The left side of a quadcopter's body needs closing against knocks while air still reaches the electronics inside. It flies in sun and dust, and 2,000 are needed a year. Measure x from the centreline, y aft from the middle and z from the lower deck's top face.

The top deck's underside is at z 36, the nose housing ends at y -73.2 and the tail begins at y 95.2. Two 6 mm round frame spacers stand at x 28.5: one at y -50.5 from z 11 up to 36, on a hinge plate whose top is at z 11, the other at y 50.5 from z 0 to 25, under a hinge plate. The part must be held by these spacers and go on from above, before the rear hinge plate and the top deck. A speed controller board 38 mm wide and 46 long sits at z 5.4, centred on the datum, and needs cooling. Three 2.3 mm motor leads enter side by side near y 38, z 22.

With no load but knocks, a 2 mm ASA moulding is enough, and ASA stands the sun. Four ribs with 6.4 mm holes slip over the spacers, two on each, so the wall needs no screws. In plan it swells to about x 35 round the spacers and comes back to x 22 between them.

The lower edge follows what lies beneath: it stands on the hinge plate in front and on the deck behind. Between y -29 and 19 it stops 7 mm above the deck, which leaves a long slot beside the speed controller. Two fields of triangular holes and an upright slot near the nose let in more air.

At the top rear the edge stays below the hinge plate and dips to z 20 where the leads enter. Ahead of that plate, the wall is open from z 26 up to the deck, so the top edge ends at y 19. Carried on to y 28 over an opening that stopped at z 35, it would leave a tongue 9 mm long and 2 thick but only 1 high. With 6 mm of it clear of the root's fillet and ASA at 45 MPa, about 5 N on its tip from the side would break it, and 2.5 N from above, so it wouldn't stand knocks. Ribs and edges have 0.6° of draft for a sideways draw. The spacer holes lie across that draw and need side cores. A 0.4 mm seam is left at nose and tail.

CAD program (FreeCAD, mm):

```python
"""Left wall. Here z counts from the ground under the feet: the lower deck's top face, the brief's z 0, is at z 98."""

import FreeCAD as App
import Part
from FreeCAD import Vector
from math import copysign, cos, radians, sin, tan

PLATE_T = 3
ARM_T = 7
THRUST_T = 0.5
MID_Z, LEVEL_STEP = 116, 28
HINGE_GAP = ARM_T + 2 * THRUST_T
FLOOR_Z = MID_Z - LEVEL_STEP / 2 - HINGE_GAP / 2
ROOF_Z = MID_Z + LEVEL_STEP / 2 + HINGE_GAP / 2
BODY_HALF = 22
WALL = 2
LEAST_DRAFT = 0.6
PIVOT_X = 42
PIVOT_Y = 60
ARM_ANGLE = 35
POST_R = 16.5
SPACER_D = 6
NOSE_Y = -73
TAIL_Y = 95
SEAM = 0.2
INLET_Y, INLET_Z, INLET_FLOOR = -65.2, 119, 26
VENT_PITCH, VENT_R, VENT_STAGGER = (2.9, 5.4), 1.9, 0.9


def outline(corners, z=0):
    """A closed wire at height z through corners (x, y) or (x, y, radius)."""
    spots, bends, edges = [Vector(c[0], c[1], z) for c in corners], [], []
    for k, p in enumerate(spots):
        r = corners[k][2] if len(corners[k]) > 2 else 0
        if not r:
            bends.append((p, p, p))
            continue
        a, b = (spots[k - 1] - p).normalize(), (spots[(k + 1) % len(spots)] - p).normalize()
        half = a.getAngle(b) / 2
        bends.append((p + a * (r / tan(half)), p + (a + b).normalize() * (r / sin(half) - r), p + b * (r / tan(half))))
    for (start, middle, end), following in zip(bends, bends[1:] + bends[:1]):
        if (start - end).Length > 1e-6:
            edges.append(Part.Arc(start, middle, end).toShape())
        if (following[0] - end).Length > 1e-6:
            edges.append(Part.LineSegment(end, following[0]).toShape())
    return Part.Wire(edges)


def inset(corners, d):
    """Counterclockwise corners moved inward by d; the inner corners become rounder."""
    moved = []
    for k, corner in enumerate(corners):
        x, y = corner[:2]
        r = corner[2] if len(corner) > 2 else 0
        before, after = corners[k - 1], corners[(k + 1) % len(corners)]
        u = Vector(x - before[0], y - before[1], 0).normalize()
        v = Vector(after[0] - x, after[1] - y, 0).normalize()
        s = d / (1 + u.dot(v))
        r = r + d if u.cross(v).z < 0 else max(r - d, 0)
        moved.append((x - (u.y + v.y) * s, y + (u.x + v.x) * s, r))
    return moved


def polar(r, angle, centre=(0, 0)):
    return centre[0] + r * cos(radians(angle)), centre[1] + r * sin(radians(angle))


def circle_of(pcd, count, start=0):
    return [polar(pcd / 2, start + 360 * k / count) for k in range(count)]


def patch(xs, ys, r=0):
    """A rectangle between two values on each axis."""
    return [(xs[0], ys[0], r), (xs[1], ys[0], r), (xs[1], ys[1], r), (xs[0], ys[1], r)]


def wing(u, w):
    """The plan position u along an open arm from its pivot and w toward the side to which it folds."""
    c, s = cos(radians(ARM_ANGLE)), sin(radians(ARM_ANGLE))
    return PIVOT_X + u * c + w * s, PIVOT_Y + u * s - w * c


def prism(corners, start, end):
    """Feature: an outline extruded between two heights."""
    return Part.Face(outline(corners, start)).extrude(Vector(0, 0, end - start))


def across(shape):
    """A shape drawn in x, y, z, turned to lie along y, z, x."""
    return shape.rotated(Vector(0, 0, 0), Vector(1, 1, 1), 120)


def drafted(corners, start, end):
    """Feature: an outline in (y, z) at x = start, extruded to x = end and narrowed on the way by the mould's draft."""
    # The first section lies 0.4 past the start, clear of the wall, where the inner corners already have a radius
    near = start + copysign(0.4, end - start)
    slope = tan(radians(LEAST_DRAFT))
    sections = [outline(inset(corners, abs(x - start) * slope), x) for x in sorted((near, end))]
    return across(Part.makeLoft(sections, True, True))


POST = wing(-POST_R, 0)


def vents(y0, z0, rows):
    """A field of triangular holes; each row is (first, last) in columns."""
    step, rise = VENT_PITCH
    for j, (first, last) in enumerate(rows):
        for i in range(first, last + 1):
            up = (i + j) % 2
            yield [(y0 + i * step + y, z0 + j * rise + z + (-VENT_STAGGER if up else VENT_STAGGER)) for y, z in circle_of(2 * VENT_R, 3, 90 if up else 270)]


def wall_hull(depth):
    """What lies inside a side wall's skin, or inside its inner face."""
    plan = [(0, NOSE_Y - 30), (25.6, NOSE_Y - 30), (25.6, NOSE_Y - 5), (28.5, -62, 4), (37, -51, 5), (BODY_HALF, -37, 5), (BODY_HALF, 35, 8), (37, 52, 5), (20.5, 64, 4), (20.5, TAIL_Y + 30), (0, TAIL_Y + 30)]
    return prism(inset(plan, depth), FLOOR_Z - 30, ROOF_Z + 30)


def wall_ribs():
    """The ribs by which a side wall is threaded over its two spacers, as (y, z)."""
    return [(-POST[1], 112.5), (-POST[1], 130.5), (POST[1], 101.5), (POST[1], 115.5)]


front_plate, rear_plate = FLOOR_Z + HINGE_GAP + PLATE_T, ROOF_Z - HINGE_GAP - PLATE_T
skin = wall_hull(0)
p = skin.cut(wall_hull(WALL))
p = p.fuse(Part.makeBox(30 - (INLET_FLOOR - 1.4), 10.4, 18.8, Vector(INLET_FLOOR - 1.4, INLET_Y - 5.2, INLET_Z - 9.4)))
for y, z in wall_ribs():
    p = p.fuse(drafted(patch((y - 6.5, y + 6.5), (z - 0.9, z + 0.9)), 37, POST[0] - 5.2))
    p = p.cut(Part.makeCylinder((SPACER_D + 0.4) / 2, 2, Vector(POST[0], y, z - 1)))
p = p.common(skin).removeSplitter()

# Its outline clears the hinge plates and the rear motors' leads; the low slot airs the speed controller
edge = [(NOSE_Y + SEAM, ROOF_Z), (NOSE_Y + SEAM, front_plate), (-29, front_plate), (-29, FLOOR_Z + 7), (19, FLOOR_Z + 7), (19, FLOOR_Z), (TAIL_Y - SEAM, FLOOR_Z), (TAIL_Y - SEAM, ROOF_Z),
        (74, ROOF_Z), (74, rear_plate), (43, rear_plate), (43, rear_plate - 5), (27, rear_plate - 5), (27, rear_plate + 1), (19, rear_plate + 1, 3), (19, ROOF_Z)]
p = p.common(drafted(edge, 18, 38))

p = p.cut(across(prism(patch((INLET_Y - 3.8, INLET_Y + 3.8), (INLET_Z - 8, INLET_Z + 8), 1.5), INLET_FLOOR, 45)))
p = p.cut(across(prism(patch((INLET_Y - 2, INLET_Y + 2), (INLET_Z - 7, INLET_Z + 7), 1), 0, 45)))
holes = [*vents(-27.5, 109.5, [(0, 13), (0, 13), (0, 12), (1, 10)]), *vents(27, 103, [(0, 4), (0, 4), (1, 3)])]
p = p.cut([across(prism(hole, 0, 45)) for hole in holes])

result = p.removeSplitter()
Part.show(result)
```
